- The emergency stop on top of a robotic mower, hit with the flat of a hand. Allow 150 N.
- Datum: the sealed lid under it, z = 0, on the button's axis.
- It slides in a guide hole of the control panel: 63.6 × 28.6 mm at the mouth (z = 21), 65.7 × 28.8 mm at the panel's inner face (z = 13.5), before that edge is rounded by 0.6 mm. The ends open downward so that the button may rock.
- Travel 5 mm, ended by the lid. The panel's inner face holds the button in.
- A coil spring, 13 mm outside and 11.4 inside, stands on the lid and is 22 mm high at rest.
- A magnet 6 × 6 mm sits on the axis, its lower end at z = 5 at rest; a sensor under the lid reads it.
- Still proud of the guide when fully pressed.
- Sun, rain, grass dust. 12,000 a year.

A hand may land anywhere on it, so the cap fills the guide: 63 × 28 mm, with its top at z = 33. That is 12 mm above the guide at rest and 7 mm when pressed. I mould it in red ASA, which keeps its colour in the sun.

The cap is hollow with 2 mm walls. A flange 2 mm wide round its foot catches under the panel. The 3.5 mm chamfer round the top is kind to the hand.

A 9 mm stem in the middle does three jobs. It holds the magnet flush in its end, guides the spring, and lands on the lid after 5 mm. At 150 N on the axis the ring round the magnet sees about 4.5 MPa. A hit near one end, 28 mm off the axis, tips the button against the panel 32 mm out on the other side, and the stem lands on its rim, 4.5 mm out, with 150 × 60 / 36.5 ≈ 250 N. With the bending that makes about 28 MPa; ASA yields near 45, so it holds. Two crossed ribs under the roof end at z = 22 and seat the spring. The stem's bore steps down above the magnet, which sets the magnet's height when it is glued in.

CAD program (FreeCAD, mm):

```python
"""Stop button. Heights count from the ground: the lid, z = 0 in the brief, lies at z = 288 (PLINTH)."""

import math
import FreeCAD as App
import Part
from FreeCAD import Vector

GLUE = 0.1
WALL = 2.5  # thickness of the control panel
PLINTH = 288
CONSOLE_TOP = 304
STOP_SIZE = (63, 28)
STOP_TOP = 321
PRESS = 5
SPRING_FITTED = 22


def tan(degrees):
    return math.tan(math.radians(degrees))


def outline(size, radius, z, grow=0):
    """A closed wire round a centred rectangle with rounded corners, moved outward by grow."""
    x, y = size[0] / 2 + grow, size[1] / 2 + grow
    corners = [(-1, -1), (1, -1), (1, 1), (-1, 1)]
    if not radius:
        spots = [Vector(i * x, j * y, z) for i, j in corners]
        return Part.makePolygon(spots + spots[:1])
    radius += grow
    inset = radius * (1 - math.sqrt(0.5))
    bends = []
    for i, j in corners:
        bend = [
            Vector(i * x, j * (y - radius), z),
            Vector(i * (x - inset), j * (y - inset), z),
            Vector(i * (x - radius), j * y, z),
        ]
        bends.append(bend if i == j else bend[::-1])
    edges = []
    for bend, following in zip(bends, bends[1:] + bends[:1]):
        edges.append(Part.Arc(*bend).toShape())
        edges.append(Part.LineSegment(bend[-1], following[0]).toShape())
    return Part.Wire(edges)


def prism(size, radius, z0, z1, draft=0, grow=0):
    """An extrusion that has its outline at z0 and narrows toward z1."""
    base = outline(size, radius, z0, grow)
    if draft:
        end = outline(size, radius, z1, grow - abs(z1 - z0) * tan(draft))
        return Part.makeLoft([base, end], True, True)
    return Part.Face(base).extrude(Vector(0, 0, z1 - z0))


def rib(a, b, root, tip, thickness=1.8):
    """A straight rib from a to b that thins from its root to its tip."""
    way = Vector(b[0] - a[0], b[1] - a[1], 0)
    bar = prism((way.Length, thickness), 0, root, tip, 0.6)
    bar = bar.rotated(Vector(0, 0, 0), Vector(0, 0, 1), math.degrees(math.atan2(way.y, way.x)))
    return bar.translated(Vector((a[0] + b[0]) / 2, (a[1] + b[1]) / 2, 0))


def edges_at(body, z):
    """The edges that lie at height z."""
    return [e for e in body.Edges if all(abs(v.Z - z) < 1e-3 for v in e.Vertexes)]


def rooted_boss(x, y, face, root, d, radius):
    """A boss that hangs from a flat ceiling at root. Its root is rounded into the ceiling."""
    foot = d / 2 + (root - face) * tan(0.6)
    floor, toe = root + 0.03 * radius, foot + 2.1 * radius
    boss = Part.makeCone(d / 2, foot, floor - face, Vector(x, y, face))
    boss = boss.fuse(Part.makeCylinder(toe, root + 0.5 - floor, Vector(x, y, floor))).removeSplitter()
    corner = [e for e in edges_at(boss, floor) if abs(e.Curve.Radius - foot) < 1e-3]
    return boss.makeFillet(radius, corner)


KEY_FOOT = CONSOLE_TOP - WALL - 1.8

size = STOP_SIZE
top = STOP_TOP
edge = 3.5

flange, seat = CONSOLE_TOP - WALL, PLINTH + SPRING_FITTED

cap = prism(size, 5, flange, top, 0.6)
cap = cap.makeChamfer(edge, edges_at(cap, top))
cap = cap.fuse(prism(size, 5, KEY_FOOT, flange, grow=2)).removeSplitter()

# the inside corner between the key and its flange
inside = [
    e for e in edges_at(cap, flange)
    if all(abs(v.X) < size[0] / 2 + 1 and abs(v.Y) < size[1] / 2 + 1 for v in e.Vertexes)
]
cap = cap.makeFillet(0.6, inside)

room = prism(size, 6.5, KEY_FOOT, top - 2, 0.6, -2)
room = room.makeFillet(edge, edges_at(room, top - 2))
cap = cap.cut(room)

cap = cap.multiFuse([
    rooted_boss(0, 0, PLINTH + PRESS, top - 2, 9, 0.5),
    rib((-8, 0), (8, 0), top - 1, seat, 1.4),
    rib((0, -8), (0, 8), top - 1, seat, 1.4),
]).removeSplitter()

# the stepped bore in the boss
step = PLINTH + PRESS + 6
cap = cap.cut(Part.makeCone(3 + GLUE / 2 + 0.1, 3 + GLUE / 2, step - PLINTH, Vector(0, 0, PLINTH)))
cap = cap.cut(Part.makeCone(2.6, 2.4, top - 2 - step, Vector(0, 0, step)))

result = cap.removeSplitter()
Part.show(result)
```
